One fingertip is to serve all five digits of a hand prosthesis. It is the piece that wears and gets broken, so it must come off with a screwdriver.

Datum: the middle joint's axis; x to the tip, z out of the finger's back.
- It sits on a nylon tang 5.8 mm wide, z = −3.8 to 3.7, from x = 10.5 to 29, slightly tapered, with a 5 mm wide key on its back as far as x = 17. The key's top falls from z = 6.2 at the rear to 5.5, flush with the fingertip's back.
- The tang has 1.6 mm cross holes at x = 13.5 and 18.5, z = −1.7.
- A spring in the tang needs room 3.5 mm wide up to z = 4.8 at x = 17, falling to 3.9 at x = 29.
- In a fist a boss 6.4 mm wide comes up against the underside at x = 10.5 to 11.
- Contact point x = 38, z = −7.3; 11 N on a finger, 20 N on the thumb.
- Worn under a glove. 2,000 a year.

At 2,000 a year, one shape for every digit pays for a mould. The part is PA6, which is tough enough for knocks. The mould splits along the finger's middle plane, and a slide forms the socket from the rear.

At the thumb's limit the moment where tip meets tang is 20 × 27.5 mm = 0.55 N m. The key's slot is open through the back and leaves the socket hardly any roof behind x = 17, so the roof bears from there to the tang's end, over 12 mm and with 0.08 mm of play. That puts 20 × 9 / 12 = 15 N on the roof and 35 N on the floor, which is little for PA6. The screws hold the tip on; the rear one may touch before the roof does, and then carries 20 × 9 / 15.5 = 12 N. They are two 2 mm tapping screws from one side, with their heads seated 4 mm from the middle.

The heads are 1.66 mm high and reach 5.7 mm from the middle. Out of a plain oval the front one stands about 1 mm on the palm side and the rear one 0.4 mm, where they chafe the glove. So the outside swells on that side, to at least 5.8 mm from the middle over the heads' tops and about 6 mm at most. It runs smoothly into the rest, with no step of its own for the glove to catch on and no undercut in the mould, and the heads lie at least 0.1 mm below it. Further on, at x = 26.5, a step of 0.2 to 0.3 mm that faces the rear does go round the outside; its edge should be rounded in the mould, or the glove may catch there as it comes off.

The outside is 12.6 mm wide at the rear and about 11 mm ahead of the screws. From x = 26.5 it bends toward the palm, like a slightly flexed last joint, and brings the pad to the contact point. A flat on the back forms the nail.

The solid end is cored to x = 38.5. The walls still aren't even: 1.2 mm under the nail and up to 4.6 mm at the pad, since the slide can't reach below the socket's floor. The pad may sink a little or hide voids, so the first mouldings should be cut open. The socket's roof is raised for the spring, which leaves only 0.7 mm over it just ahead of x = 17, the thinnest place, and a 6.9 mm wide notch at the rear underside clears the boss.

CAD program (build123d, mm):

```python
"""Fingertip."""

import math
from functools import cache
from build123d import *

DIGIT_W = 16
UNDERSIDE_W = 6.9
SLEEVE_X = 10.5
TANG_END = 29
TANG_W = 5.8
TANG_Z = (-3.8, 3.7)
KEY_W = 5
KEY_END = 17
SPRING_WAY = [(1, 3.8, 0.15, 6.75), (KEY_END, 3.5, 0.3, 4.8), (TANG_END + 0.1, 3.3, 0.4, 3.9)]  # x, width, floor, roof
TIP_SCREWS_X, TIP_SCREW_Z, TIP_SCREW_Y = (13.5, 18.5), -1.7, 4
HEAD_SWELL, SWELL_END = [(5.2, -4.5), (5.95, -1.8)], [(4.6, -4.1), (5.7, -1.55)]  # y, z: here the outside swells over the screws' heads, and runs out ahead of them
MIDDLE_ROWS = [(SLEEVE_X, 6.3, -6.6, 6.3), (14, 5.9, -5.8, 5.8, HEAD_SWELL), (19, 5.5, -5.2, 5.4, HEAD_SWELL), (23, 5.5, -5.1, 5.4, SWELL_END), (26.5, 5.6, -5.3, 5.5)]  # x, half width, underside, back, swell
END_ROWS = [(26.5, 5.8, -5.6, 5.7), (28.5, 5.8, -6, 5.3), (30.5, 5.6, -6.4, 4.4), (32.5, 5.3, -6.9, 2.9), (35, 5.2, -7.3, 1.9), (38, 5, -7.6, 0.9), (40.2, 4.2, -7.2, -0.2), (41.6, 2.8, -6.2, -1.5), (42.3, 0.9, -4.7, -3.1)]
NAIL = [(30.4, 5.6), (32.6, 2.2), (43, -1.6)]  # the flat on the tip's back: x, z
DRAFT = 1
ADD = Mode.ADD
CUT = Mode.SUBTRACT
SLOPE = math.tan(math.radians(DRAFT))
FAR = 150


def polar(r, angle, about=(0, 0)):
    return about[0] + r * math.cos(math.radians(angle)), about[1] + r * math.sin(math.radians(angle))


def outline(plane, points, radius=0):
    """A closed sketch through points, its corners rounded."""
    if sum(a[0] * b[1] - b[0] * a[1] for a, b in zip(points, [*points[1:], points[0]])) < 0:
        points = points[::-1]
    with BuildSketch(plane) as sketch:
        Polygon(*points, align=None)
        if radius:
            fillet(sketch.vertices(), radius)
    return sketch.sketch


def across(sketch, width=2 * FAR, mode=ADD, taper=0):
    """Extrudes a sketch to both sides of its plane."""
    return extrude(sketch, width / 2, both=True, taper=taper, mode=mode)


def rod(d, start, end, mode=ADD, end_d=None):
    """A cylinder, or a cone, from one point to another."""
    way = Vector(end) - Vector(start)
    plane = Plane(start, z_dir=way)
    add(Solid.make_cylinder(d / 2, way.length, plane) if end_d is None else Solid.make_cone(d / 2, end_d / 2, way.length, plane), mode=mode)


def slab(x, y, z, mode=ADD, at=Location()):
    """A box between limits; a single number is a width about zero."""
    (x0, x1), (y0, y1), (z0, z1) = (sorted(v) if isinstance(v, tuple) else (-v / 2, v / 2) for v in (x, y, z))
    add(at * Solid.make_box(x1 - x0, y1 - y0, z1 - z0, Plane((x0, y0, z0))), mode=mode)


def station(x):
    return Plane.YZ.offset(x)


def rounded_section(x, width, z0, z1, radius):
    return outline(station(x), [(-width / 2, z0), (width / 2, z0), (width / 2, z1), (-width / 2, z1)], radius)


def oval_section(x, half, z0, z1, swell=()):
    """An oval; the points of a swell replace its own on the palm side of +Y."""
    with BuildSketch(station(x)) as sketch:
        points = [(half * c, (z0 + z1) / 2 + (z1 - z0) / 2 * s) for c, s in (polar(1, a - 75) for a in range(0, 360, 30))]
        points[1:1 + len(swell)] = swell
        make_face(Edge.make_spline(points, periodic=True, parameters=list(range(13))))
    return sketch.sketch


@cache
def tang_body(play=0.0):
    """The tang with the key on its back; with play, the fingertip's socket, whose slot for the key is open at the back."""
    low, high = TANG_Z
    taper = (TANG_END - SLEEVE_X) * SLOPE * 0.7
    with BuildPart() as part:
        loft([rounded_section(x, TANG_W + 2 * grow, low - grow, high + grow, 1.2) for x, grow in ((SLEEVE_X, play), (TANG_END + 3 * play, play - taper))], ruled=True)
        top = (MIDDLE_ROWS[0][3] - 0.1, MIDDLE_ROWS[2][3] + 0.1) if not play else (10.3, 10)
        loft([rounded_section(x, KEY_W + 2 * grow, 0, z, 0.6) for x, grow, z in ((SLEEVE_X, play, top[0]), (KEY_END + play, play - taper / 2, top[1]))], ruled=True)
    return part.part


@cache
def fingertip_room():
    socket = tang_body(0.08)
    with BuildPart() as part:
        add(socket)
        loft([rounded_section(*row, 1.4) for row in SPRING_WAY[1:]], ruled=True)
        loft([rounded_section(TANG_END, 4.8, -3.2, 2.6, 1.8), rounded_section(32, 4.2, -3.1, 1.2, 1.5), rounded_section(38.5, 3.2, -3, -1.2, 0.8)], ruled=True)  # coring
    return part.part


@cache
def make_fingertip():
    room = fingertip_room()
    with BuildPart() as part:
        loft([oval_section(*row) for row in MIDDLE_ROWS])
        loft([oval_section(*row) for row in END_ROWS])
        add(room, mode=CUT)
        across(outline(Plane.XZ, [*NAIL, (NAIL[-1][0], NAIL[0][1])]), DIGIT_W, CUT, -2 * DRAFT)
        slab((0, SLEEVE_X + 0.7), UNDERSIDE_W, (-FAR, -2.6), CUT)  # clears the boss in a fist
        for x in TIP_SCREWS_X:
            rod(2.2, (x, 0, TIP_SCREW_Z), (x, TIP_SCREW_Y, TIP_SCREW_Z), CUT)
            rod(4, (x, TIP_SCREW_Y, TIP_SCREW_Z), (x, 8, TIP_SCREW_Z), CUT, 4.2)
    return part.part


result = make_fingertip()
```
